Needed: 200,000 moving handles a year for a one-hand nail tip cutter. From the pivot axis, with x toward the tail and y toward the fixed handle, the interfaces are these. A 2.96 mm pin at (0, 0) runs between two collars 4.5 mm apart. A 1.5 mm thick link is riveted at (1, 13.2) and must turn freely between the lever's sides. The fingers press about 55 mm back with up to 200 N, which puts about 850 N on the rivet and 900 N on the pin if the cut jams. The lever swings 44 degrees, until its rims meet, near (76, 2), those of the fixed handle, which is 15 to 16 mm wide. When it is open, the end of a cover's 1 mm sheet lies along the line from (0, −5.9) to (0.4, −5) and must catch the lever about 3 degrees further on. Up to 100 mm behind the pivot is free. Sweat, acetone and disinfectant reach it.

A channel gives stiffness and a smooth grip from one blank. I choose 1.2 mm 430 stainless, pressed, trimmed, pierced and polished, with no plating.

At the pivot the channel is pinched to 4.3 mm, which leaves 0.1 mm a side between the collars. Inside, 1.9 mm remains for the link, 0.2 mm a side. Tall flat sides reach down to the rivet and make the neck deep where the hand's bending moment is high. Further back the section widens to a half-round grip 15 mm across, and the handle ends about 85 mm behind the pivot.

The pivot holes are reamed in line to 3 mm, since play there rocks the long handle sideways. The rivet holes differ, 3.5 mm on one side and 2.5 mm on the other, so that a shouldered rivet can be set without pinching the link. The back starts with a cut edge 0.25 mm from the cover's end, which makes the catch.

CAD program (FreeCAD, mm):

```python
"""Lever. Origin on the pivot axis, x toward the tail, y across, z toward the fixed handle (the brief's y). FOOT and PIVOT are in the whole tool's frame."""

from math import acos, atan2, cos, degrees, hypot, radians, sin
import FreeCAD as App
import Part
from FreeCAD import Vector

SHEET = 1  # body and cover
LEVER_SHEET = 1.2
HOLDER_T = 1.9
HOLDER_Z = SHEET + 0.1  # from here to COVER_Z: heights from the fixed handle's back up to the cover's outer face
SHEAR_Z = HOLDER_Z + HOLDER_T
SPACER_T = 1.5
LIP_Z = SHEAR_Z + SPACER_T + SHEET
COVER_Z = LIP_Z + SHEET
FOOT = (30.5, COVER_Z)
SLOPE = 62
EAR_S = 16.6
EAR_R = 3.4
PIVOT = (43.5, 19.5)
OPEN = 38
CATCH_PLAY = 0.25  # the cover's end catches the lever's back while the link is lifted off the blade
NECK, NOSE_R = 2.15, 3.9  # half width at pivot and link, radius round the pivot
LEVER_ROWS = [(-4.5, NECK, -5.4, 2.1), (0, NECK, -5.6, 2.1), (4.5, NECK, -5.8, 2.1), (10, 2.4, -6.3, 2.3), (19, 4, -7.6, 3.8), (30, 6.6, -9.4, 6.2), (41, 7.5, -10, 7.2),
              (52, 7.5, -9, 7.2), (63, 7.5, -6.6, 7.2), (74, 7.5, -3.3, 7.2), (80, 7.2, -1.9, 6.9), (86, 6.3, -1.2, 6)]
LEVER_RIM = [(4, 14.7), (6, 12.3), (9, 10.2), (12.5, 8.2), (18, 5.3), (28.5, 0.8), (38, -1.7), (48, -2.6), (59, -1.2), (67.5, 1), (73.5, 2.2), (79, 1.5), (82.5, 0.4), (85, -1.8)]
CRANK, EYE_R = (1, 13.2), 3.4  # place of the link's rivet
PIN_HOLE = 3
RIVET_D, RIVET_TAIL, RIVET_PLAY = 3.4, 2.4, 0.1  # the step between them bears on the lever's far side


def turned(point, angle, origin):
    """Where a point of a piece lies in x and z, when the piece is turned by angle and set on origin."""
    c, s = cos(radians(angle)), sin(radians(angle))
    return origin[0] + c * point[0] - s * point[1], origin[1] + s * point[0] + c * point[1]


RIVET_HOLE, TAIL_HOLE = RIVET_D + RIVET_PLAY, RIVET_TAIL + RIVET_PLAY


def trough(rows, inset=0):
    """The solid inside a handle's outer face, or inset from it."""
    sections = []
    for x, half, floor, radius in rows:
        y, z, r = half - inset, floor + inset, radius - inset
        k = r * sin(radians(45))
        left_top, right_top = Vector(x, -y, 30), Vector(x, y, 30)
        left, right = Vector(x, -y, z + r), Vector(x, y, z + r)
        floor_left, floor_right = Vector(x, r - y, z), Vector(x, y - r, z)
        edges = [
            Part.LineSegment(left_top, left),
            Part.Arc(left, Vector(x, r - y - k, z + r - k), floor_left),
            Part.LineSegment(floor_left, floor_right),
            Part.Arc(floor_right, Vector(x, y - r + k, z + r - k), right),
            Part.LineSegment(right, right_top),
            Part.LineSegment(right_top, left_top),
        ]
        sections.append(Part.Wire([edge.toShape() for edge in edges]))
    return Part.makeLoft(sections, True, False, False, 8)


def slab(curves):
    """The solid across the lever within a closed outline drawn at y = -10."""
    outline = Part.Wire([curve.toShape() for curve in curves])
    return Part.Face(outline).extrude(Vector(0, 20, 0))


# the back begins with an edge that faces the cover's end
end = [turned((EAR_S + EAR_R + CATCH_PLAY, -depth), SLOPE, FOOT) for depth in (-6, 4)]
stop = [turned((x - PIVOT[0], PIVOT[1] - z), OPEN, (0, 0)) for x, z in end]

# two arcs joined by their outer tangents
lean = degrees(atan2(CRANK[1], CRANK[0]))
spread = degrees(acos((NOSE_R - EYE_R) / hypot(*CRANK)))
low = [turned((NOSE_R, 0), lean + a, (0, 0)) for a in (spread, 180, -spread)]
high = [turned((EYE_R, 0), lean + a, CRANK) for a in (-spread, 0, spread)]
low = [Vector(x, -10, z) for x, z in low]
high = [Vector(x, -10, z) for x, z in high]
nose = slab([
    Part.Arc(*low),
    Part.LineSegment(low[2], high[0]),
    Part.Arc(*high),
    Part.LineSegment(high[2], low[0]),
])

rim = Part.BSplineCurve()
rim.interpolate([Vector(x, -10, z) for x, z in LEVER_RIM])
corners = [LEVER_RIM[-1], (LEVER_RIM[-1][0], -12), stop[0], stop[1], CRANK, LEVER_RIM[0]]
corners = [Vector(x, -10, z) for x, z in corners]
side = slab([rim] + [Part.LineSegment(a, b) for a, b in zip(corners, corners[1:])])
side = side.fuse(nose).removeSplitter()
inner_corner = min(side.Edges, key=lambda edge: edge.CenterOfMass.distanceToPoint(Vector(1, 0, -NOSE_R)))
side = side.makeFillet(0.6, [inner_corner])

lever = trough(LEVER_ROWS).cut(trough(LEVER_ROWS, LEVER_SHEET)).common(side)
lever = lever.cut(Part.makeCylinder(PIN_HOLE / 2, 20, Vector(0, -10, 0), Vector(0, 1, 0)))
for way, hole in ((-1, RIVET_HOLE), (1, TAIL_HOLE)):
    lever = lever.cut(Part.makeCylinder(hole / 2, 2 * NECK, Vector(CRANK[0], 0, CRANK[1]), Vector(0, way, 0)))

result = lever
Part.show(result)
```
